Three hardened planet gears need a running face on the aluminium output flange of a robot joint. The same piece should retain two bearings, one on that flange and one in it. Quantity: 1,000 a year.

All positions are from the flange's axis, on its rear face.

- Output bearing: inner ring from 30 to 32.5 mm diameter, flush with the face. Its outer ring starts at 37 mm and stands still.
- Centre bearing: outer ring from 8.4 to 10 mm, flush with the face. Its inner ring and a 5.9 mm pinion turn inside that.
- Planet pins: 4 mm, at radius 11, at 30, 150 and 270°.
- Screws: M2.5, at radius 12, at 90, 210 and 330°. They pull three carrier posts against your part, and through it against the output bearing's inner ring.

Planets turn at about 710 rpm on their pins, in grease. At most 0.5 mm of thickness is available.

One flat disc does all three jobs. Hardened spring steel strip gives the planets a wear-resistant face as bought, and 0.3 mm is enough because the flange backs it. A laser cuts the strip without a die and without a later hardening step that could warp it.

The outside is 32.5 mm. That covers the full width of the output bearing's inner ring, so the posts' clamping force reaches it, and stays 2.25 mm short of the outer ring. The centre hole is 8.4 mm: it overlaps the small bearing's outer ring by 0.8 mm all round and leaves its inner ring and the pinion free.

The pins and screws are located by the flange, so this plate must not fight them. Its holes are 4.3 mm for the 4 mm pins and 2.9 mm for the M2.5 screws, room enough for the scatter of laser cutting. Tumbling takes off the burrs that would score the gears.

CAD program (CadQuery, mm):

```python
"""Thrust plate. The planets run on it, and it shuts in the front rotor bearing and the output bearing's inner ring."""

import cadquery as cq

OUTPUT_BEARING = (30, 32.5, 37, 41, 5)  # RAU3005; its crossed rollers alone take the output's radial load, thrust and tilting moment
FRONT_BEARING = (3, 5.2, 8.4, 10, 4)  # 623
FLANGE_CIRCLE_D = 24
MODULE = 0.5
PLANET_TEETH = 34
RING_TEETH = 78
PLANETS = 3
ORBIT_D = MODULE * (RING_TEETH - PLANET_TEETH)
PLANET_START = 30
POST_START = PLANET_START + 180 / PLANETS
SHIM_THICKNESS = 0.3
THRUST_PIN_HOLE_D, THRUST_SCREW_HOLE_D = 4.3, 2.9  # laser-cut, with room for their scatter

result = (
    cq.Workplane("XY")
    .circle(OUTPUT_BEARING[1] / 2)
    .circle(FRONT_BEARING[2] / 2)
    .polarArray(ORBIT_D / 2, PLANET_START, 360, PLANETS)
    .circle(THRUST_PIN_HOLE_D / 2)
    .polarArray(FLANGE_CIRCLE_D / 2, POST_START, 360, PLANETS)
    .circle(THRUST_SCREW_HOLE_D / 2)
    .extrude(SHIM_THICKNESS)
)
```
